- What it does: ends the travel of a robot's elbow. A slow run should be cushioned; a crash must spoil this piece and not the gearbox.
- Datum: the milled face round its socket in an aluminium casting.
- Socket: 20 mm bore, 32 mm deep, then an M12 thread 17 mm long.
- The other link strikes about 30 mm out from the datum.
- A bought polyurethane bush, bore 11.6, outside 25, length 14 mm, must sit from 24 to 38 mm out.
- It must give way between 5 and 6 kN at the point of strike.
- It is changed on the assembled robot with a spanner.
- Two per robot, so 600 a year.

This piece is a fuse, so its bending strength is the main size. S355 yields at 345 MPa in bar over 16 mm thick, so a round stem of 14 mm yields right through at 14³/6 × 345 = 158 N m. Struck 30 mm out, that is 5.3 kN, inside the band. This is the grade's minimum, so each batch of bar is tested, and refused above 390 MPa. A hardened pin would be stronger and less predictable, so it stays mild and is only blackened.

I turn it from bar in one piece. A 19.96 mm spigot fills the socket and takes the side load; the M12 end only keeps it from falling out. A short cone leads from spigot to stem, so that there is no square shoulder at the root.

The tip is 12 mm across, which grips the 11.6 mm bush, and the step at 24 mm sets the bush's place. Two flats, 10 mm apart, lie beyond the bush for the spanner.

CAD program (CadQuery, mm):

```python
"""J3 stop pin."""

import cadquery as cq

FIT = 0.04
LEAD = 0.6  # lead-in chamfer

STOP_D = 20
STOP_SPIGOT = 32
STOP_THREAD = 14
J3_STOP_STEM = 14


def spanner_flats(across, z, long):
    return (
        cq.Workplane("XY", origin=(0, 0, z))
        .pushPoints([(s * (across / 2 + 2), 0) for s in (-1, 1)])
        .rect(4, 18)
        .extrude(long + 1)
    )


STOP_LONG, STOP_TIP, STOP_RELIEF, STOP_SLEEVE_AT, STOP_SLEEVE = 44, 12, 3.15, 24, (11.6, 25, 14)
STOP_FLATS = spanner_flats(10, STOP_SLEEVE_AT + STOP_SLEEVE[2] + 0.5, STOP_LONG - STOP_SLEEVE_AT - STOP_SLEEVE[2])


def stop_pin(stem):
    """The M12 end only keeps it in its socket; the sleeve is pushed onto its tip."""
    spigot = STOP_D / 2 - FIT / 2
    end = -STOP_SPIGOT - STOP_THREAD
    return (
        cq.Workplane("XZ")
        .polyline([
            (0, end), (5, end), (6, end + 1),
            (6, -STOP_SPIGOT - STOP_RELIEF), (4.6, -STOP_SPIGOT - STOP_RELIEF), (4.6, -STOP_SPIGOT),
            (spigot - LEAD, -STOP_SPIGOT), (spigot, -STOP_SPIGOT + LEAD),
            (spigot, -2), (stem / 2, 1), (stem / 2, STOP_SLEEVE_AT), (STOP_TIP / 2, STOP_SLEEVE_AT),
            (STOP_TIP / 2, STOP_LONG - 0.8), (STOP_TIP / 2 - 0.8, STOP_LONG), (0, STOP_LONG),
        ])
        .close()
        .revolve(360, (0, 0), (0, 1))
    )


result = stop_pin(J3_STOP_STEM).cut(STOP_FLATS)
```
